- One pole of a robot's charging port; it carries 20 A while the robot charges.
- Datum: the plastic roof of the port's passage, which is 72 mm wide.
- The dock's sprung tongue slides in under the roof, pressing upward, and must pass onto the contact without catching.
- Above the contact is a plastic wall, 8 mm thick, whose underside lies 7 mm above the roof. The cable's ring lug sits on top of that wall. Brass sleeves line the wall's screw holes: 8 mm outside, 5.3 mm bore, and as long as the wall is thick.
- The two poles lie 36 mm apart, centre to centre. The port is 30 mm deep from front to back.
- 120 a year, indoors.

The tongue should touch metal only at the end of its way, and meet no edge before that. The contact is a copper block 8 mm thick, set against the wall 7 mm above the roof, so its face stands 1 mm below the roof. The front edge has a 30 degree bevel that rises 2 mm. It starts 1 mm above the roof, and the tongue runs onto a slope.

At 28 x 20 mm it leaves 8 mm between the poles. The blank is laser-cut with 2 mm corners, the bevel is ground, and nickel plating keeps the face from tarnishing. Two M5 threads, 14 mm apart, take screws through the wall. They hold the block, stop it turning and clamp the cable's lug on a brass sleeve that stands on the copper. The sleeve carries the current through the wall, and the joint stays tight though the plastic creeps.

CAD program (FreeCAD, mm):

```python
"""Charge contact. Its face is z = 0, 1 mm below the passage's roof, and the tongue comes from +y. Its bevel starts above the roof, and leads the tongue onto its face."""

from math import radians, tan
import FreeCAD as App
import Part
from FreeCAD import Vector

CONTACT = (28, 20, 8)
CONTACT_SCREWS = 14
CONTACT_RAMP = (2, 30)
SIDES = (-1, 1)


def pair(at, dx=0, dy=0):
    return [(at[0] + side * dx / 2, at[1] + side * dy / 2) for side in SIDES]


(rise, angle), front = CONTACT_RAMP, CONTACT[1] / 2
contact = Part.makeBox(*CONTACT, Vector(-CONTACT[0] / 2, -CONTACT[1] / 2, 0))
corners = [e for e in contact.Edges if abs(e.CenterOfMass.z - CONTACT[2] / 2) < 1e-6]
contact = contact.makeFillet(2, corners)

ramp = Part.Face(Part.makePolygon([
    Vector(-CONTACT[0], front - rise / tan(radians(angle)), 0),
    Vector(-CONTACT[0], front, 0),
    Vector(-CONTACT[0], front, rise),
    Vector(-CONTACT[0], front - rise / tan(radians(angle)), 0),
]))
contact = contact.cut(ramp.extrude(Vector(2 * CONTACT[0], 0, 0)))

for x, y in pair((0, 0), dx=CONTACT_SCREWS):
    contact = contact.cut(Part.makeCylinder(5 / 2, CONTACT[2] + 2, Vector(x, y, -1)))

result = contact
Part.show(result)
```
